Design the 8-inch (203 mm) propeller that turns anticlockwise, seen from above, on a quadcopter; 4,000 a year are needed. It sits on a flat motor face 13 mm across, over a 5 mm shaft that stands 15.5 mm out of that face and is threaded M5 from 6.5 mm upwards, and a flange nut 11.8 mm across and 5.4 mm high clamps it. It should absorb about 0.25 N m at 15,000 rpm, bear bursts of 20 N thrust, run up to 22,700 rpm unloaded, and survive outdoor use with little vibration.

A twisted blade with a true bore, wanted by the thousand, suits injection moulding. PA6 with 30% glass is stiff, yet tough enough for grass strikes.

Three blades share the torque within the fixed diameter. The blade angle is 12° at 75 mm radius, a pitch of 2π x 75 x tan 12° = 100 mm; the torque is to be confirmed on a stand. The chord is widest, about 20 mm, at 35 mm radius.

Each blade thickens to about 5.6 mm where it meets the hub, so thrust strains it most further out, where it is thin. A third of 20 N, acting 76 mm from the axis, bends the section at 25 mm radius with 6.7 x 51 = 340 N mm. That section is 17.6 mm wide and 2.4 mm thick, with a modulus of about 8.6 mm³, so it bears about 40 MPa. Moist PA6 with 30% glass breaks at about 100 MPa, but the centrifugal pull comes on top, so an overspeed test must follow.

The hub is 7.5 mm high, so the nut clamps before its thread runs out. The bore is 5.02 mm and moulded with the blades, which keeps it central. Small pockets core the hub only between the blades, where they don't weaken the roots. The hub's side has 1° of draft.

The part in build123d (millimetres):

```python
"""Propeller CCW."""

from functools import cache
from math import radians, tan
from build123d import *

LEAD_IN = 0.3
HUB_D, HUB_H, HUB_BORE, BLADES, CAMBER, EDGE_T, DRAFT = 13.5, 7.5, 5.02, 3, 0.04, 0.6, 1
POCKET_D, POCKET_H, POCKET_AT = (1.9, 1.6), 5.5, 4.65  # cored from below, between the blades' roots
BLADE = [(4.5, 4.5, 4.5, 20, 3.1, 6.3), (9, 4.9, 4.6, 25, 2.9, 4.9), (16, 7, 6.2, 27, 2.6, 3.4), (25, 8.4, 9.2, 26, 2.4, 2.4), (35, 9.2, 10.6, 24, 2.6, 2),
         (45, 9.5, 10, 20, 2.9, 1.8), (55, 9.5, 8.5, 16.5, 3.1, 1.7), (65, 9, 6.9, 14, 3.2, 1.5), (75, 7.9, 5.5, 12, 3.2, 1.4), (85, 6.3, 4.4, 11, 3.1, 1.2),
         (93, 4.4, 3.6, 10, 3, 1.1), (98.5, 2.8, 3.1, 9.5, 2.9, 1), (101.5, 1.2, 2.8, 9, 2.9, 0.9)]
UP = (Align.CENTER, Align.CENTER, Align.MIN)


def camber_line(row, hand, stations):
    """Points of a blade's mean line at fractions of its chord, from the leading edge. hand 1 turns clockwise seen from above."""
    r, ahead, behind, angle, height, _ = row
    chord = ahead + behind
    return [Vector(r, hand * (s * chord - ahead), height - (s * chord - ahead) * tan(radians(angle)) + 4 * CAMBER * chord * s * (1 - s)) for s in stations]


def aerofoil(row, hand):
    stations, fullness = (0, 0.08, 0.2, 0.35, 0.55, 0.78, 1), (0, 0.58, 0.92, 1, 0.83, 0.45, 0)
    rise = [Vector(0, 0, (EDGE_T + (row[5] - EDGE_T) * f) / 2) for f in fullness]
    mean = camber_line(row, hand, stations)
    back, face = [p + h for p, h in zip(mean, rise)], [p - h for p, h in zip(mean, rise)]
    return Face(Wire([Edge.make_spline(back, parameters=list(stations)), Edge.make_line(back[-1], face[-1]),
                      Edge.make_spline(face[::-1], parameters=[1 - s for s in stations[::-1]]), Edge.make_line(face[0], back[0])]))


def blade(hand):
    with BuildPart() as one:
        loft([aerofoil(row, hand) for row in BLADE])
    return one.part


@cache
def propeller(hand):
    with BuildPart() as prop:
        Cone(HUB_D / 2, HUB_D / 2 - HUB_H * tan(radians(DRAFT)), HUB_H, align=UP)
        chamfer(prop.edges().sort_by(Axis.Z)[-1], LEAD_IN)
        with PolarLocations(0, BLADES):
            add(blade(hand))
        Hole(HUB_BORE / 2)
        Cone(HUB_BORE / 2 + LEAD_IN, HUB_BORE / 2, LEAD_IN, align=UP, mode=Mode.SUBTRACT)
        with PolarLocations(POCKET_AT, BLADES, 180 / BLADES):
            Cone(POCKET_D[0] / 2, POCKET_D[1] / 2, POCKET_H, align=UP, mode=Mode.SUBTRACT)
    return prop.part


result = propeller(-1)
```
